Each end of an open AT5 belt is clamped under a carriage and pulled tight there. You have the upper half of that clamp; 400 a year.

Datum: the belt's back, its centreline, and the carriage's end face, with x inward.

- Belt: 25 mm wide, up to 0.5 under, back 1.5 thick. It pulls outward with up to 2,120 N.
- Toothed plate below: its top is 1.5 mm under the datum, with side rims 7.3 mm under. Two ears at x = 40 push outward. Two M4 screws come up through the belt at x = 20, y ±7.
- Carriage ceiling: 11.7 mm up. M3 lock screws at x = 8.5, y ±7.5 come down through slots.
- Anchor: face at x = 44, M5 thread 5.2 mm up.
- A gripper screw's tip may hang 3.5 mm below the ceiling at x = 34.
- The beam's channel is 28 mm wide.

Belts are changed outdoors, by hand.

The holder must squeeze the belt evenly, take its pull from the ears and slide under the ceiling. It is milled from 316 bar: its M4 threads hold only about 5 mm of screw and are reopened at every belt change, which aluminium would not stand for long.

It is 40 mm long, eight teeth, and 27 mm wide, with 0.5 mm free on each side of the channel. Two cheeks reach round the belt and stand on the plate's rims. They fix the squeeze at 0.1 mm, however hard the screws are tightened.

The channel leaves only 0.95 mm for each cheek. The ears press on their ends over 5.8 mm of height: 2,120 / (2 x 0.95 x 5.8) = 190 MPa, if friction in the clamp carries nothing. That is close to the yield of annealed 316, so the clamp gets a pull test.

An M5 screw, its head sunk in the outer end, draws the holder to the anchor. A slot 6 mm wide in the top clears the gripper screw's tip.

CAD program (build123d, mm):

```python
"""Belt holder. It presses on the belt's back; the tension screw draws it toward the anchor.

X runs outward from the carriage's middle, Z up from the beam's underside:
the carriage's end face lies at x = 125, the belt's back at z = 73.3.
"""

from build123d import *

CLEAR = {2.5: 2.9, 3: 3.4, 4: 4.5, 5: 5.5, 6: 7}
CBORE = {3: 6.5, 4: 7.5, 5: 9, 6: 11}
SINK = {3: 3.3, 4: 4.4, 5: 6, 6: 6.5}
BELT_W = 25
BELT_BACK = 1.5
PULLEY_R = 19.3
AXIS_Z = 52.5
BELT_Z = AXIS_Z + PULLEY_R + BELT_BACK
TUNNEL_Z = 85
ROW_Y = 7.5
LOCK_X = 116.5
HOLDER_X0, HOLDER_X1, HOLDER_W, HOLDER_PLAY, HOLDER_EDGE, TENSION_Z = 85, 125, 27, 0.1, 0.3, 78.5
HOLDER_RELIEF_L, HOLDER_RELIEF_W, HOLDER_RELIEF_DEPTH = 14, 6, 9.5  # room for a load screw's tip
CLAMP_T = 7.8
SQUEEZE = 0.1
CLAMP_RIM = 2
CLAMP_SCREW_X = (HOLDER_X0 + HOLDER_X1) / 2
CLAMP_SCREW_Y = 7
NX = (-1, 0, 0)
NZ = (0, 0, -1)
BOTH = (-1, 1)
UP = (Align.CENTER, Align.CENTER, Align.MIN)


def both(*values):
    return sorted(s * v for v in values for s in BOTH)


def row(xs, z):
    return [(x, y, z) for x in xs for y in both(ROW_Y)]


def clamp_screws(z):
    return [(CLAMP_SCREW_X, y, z) for y in both(CLAMP_SCREW_Y)]


def facing(points, way):
    """Places whose Z points that way."""
    return [Location(Plane(origin=p, z_dir=way)) for p in points]


def drilled(points, way, d, depth):
    with Locations(*facing(points, way)):
        Cylinder(d / 2, depth, align=UP, mode=Mode.SUBTRACT)


def counterbored(points, way, size, depth):
    drilled(points, way, CLEAR[size], depth)
    drilled(points, way, CBORE[size], SINK[size])


CLAMP_TOP = BELT_Z - BELT_BACK
CLAMP_BOTTOM = CLAMP_TOP - CLAMP_T
CLAMP_SEAT = CLAMP_BOTTOM + CLAMP_RIM

length = HOLDER_X1 - HOLDER_X0
with BuildPart() as holder:
    with Locations((HOLDER_X0 + length / 2, 0, CLAMP_SEAT)):
        Box(length, HOLDER_W, TUNNEL_Z - CLAMP_SEAT, align=UP)
        Box(length, BELT_W + HOLDER_PLAY, BELT_Z - SQUEEZE - CLAMP_SEAT, align=UP, mode=Mode.SUBTRACT)
    chamfer(holder.edges().filter_by(Axis.X).group_by(Axis.Z)[0].sort_by(Axis.Y)[1:3], HOLDER_EDGE)
    counterbored([(HOLDER_X1, 0, TENSION_Z)], NX, 5, length)
    with BuildSketch(Plane.XY.offset(TUNNEL_Z)):
        with Locations((HOLDER_X0, 0)):
            SlotOverall(2 * HOLDER_RELIEF_L, HOLDER_RELIEF_W)
    extrude(amount=-HOLDER_RELIEF_DEPTH, mode=Mode.SUBTRACT)
    drilled(row([LOCK_X], TUNNEL_Z), NZ, 3, TUNNEL_Z - BELT_Z + SQUEEZE)
    drilled(clamp_screws(TUNNEL_Z), NZ, 4, TUNNEL_Z - BELT_Z + SQUEEZE)

result = holder.part
```
